A long cabinet has a thin sheet top in two halves. It needs a rail along each upper side that ties the posts together and holds the covers down.

- Length available: 1,643.5 mm. Positions count from the front end.
- Four steel posts, 38.1 mm wide, are centred at 19, 743, 1,070 and 1,624 mm. Their tops are 11.5 mm below the covers.
- The covers rest on the rail. Each rail takes four M5 studs, 12 mm long with a 6.5 mm collar at the root, at 101.7, 691.7, 951.7 and 1,541.7 mm, 12.1 mm outward from the posts' inner faces. Flange nuts, 11.8 mm across, go on from below.
- The side panel leaves 28 mm outward from the posts' inner faces.
- A person may lean on the top with 500 N, shared by both rails.
- Two per cabinet, left and right, preferably identical: 300 a year.

The rail needs a level face for the cover and an upright face for the posts. Rolled angle has both, so I saw S235 angle, 25.4 × 25.4 × 3.175 mm, to 1,643.5 mm and drill one leg.

The upright leg lies against the posts' inner faces and is welded there, overlapping each by 14 mm. The level leg reaches outward over the post tops, under the studs, and stays within the 28 mm.

The stud holes are 8.5 mm. That leaves 1 mm round the 6.5 mm collar, for errors in stud and frame welding, and the nut's flange still covers the hole. The hole pattern is symmetrical about the middle, so one angle turned end for end serves the other side.

The longest span is 724 mm. With 250 N in its middle and free ends, the moment is 45 N·m and the stress about 90 MPa.

CAD program (CadQuery, mm):

```python
"""Top angle, drawn on end as the right-hand rail seen from the front: z runs back from the front end, x outward and y down.
The origin is the angle's outer corner, level with the covers' underside and 3.175 inward of the posts' inner faces."""

import cadquery as cq

SKIN_T = 1.52
TUBE = 38.1
TUBE_WALL = 3.175
ANGLE = 25.4
CLEAR = {2: 2.4, 3: 3.4, 4: 4.5, 5: 5.5, 6: 6.6, 8: 9, 12: 13.5}
BASE_BACK = 1350
CAB_X = 195
CAB_FRONT = -295
FRAME_X, FRAME_BACK = CAB_X - SKIN_T - TUBE / 2, BASE_BACK - SKIN_T
FRAME_IN = FRAME_X - TUBE / 2
FRAME_L = FRAME_BACK - CAB_FRONT
STUD_X, STUD_YS = 167.5, [[CAB_FRONT + FRAME_L / 2 + end * y for y in (130, 720)] for end in (-1, 1)]

angle_holes = [(STUD_X - FRAME_IN + TUBE_WALL, y - CAB_FRONT) for ys in STUD_YS for y in ys]

result = (
    cq.Workplane("XY")
    .polyline([(0, 0), (ANGLE, 0), (ANGLE, TUBE_WALL), (TUBE_WALL, TUBE_WALL), (TUBE_WALL, ANGLE), (0, ANGLE)])
    .close()
    .extrude(FRAME_L)
    .copyWorkplane(cq.Workplane("XZ"))
    .pushPoints(angle_holes)
    .hole(CLEAR[5] + 3, TUBE_WALL)
)
```
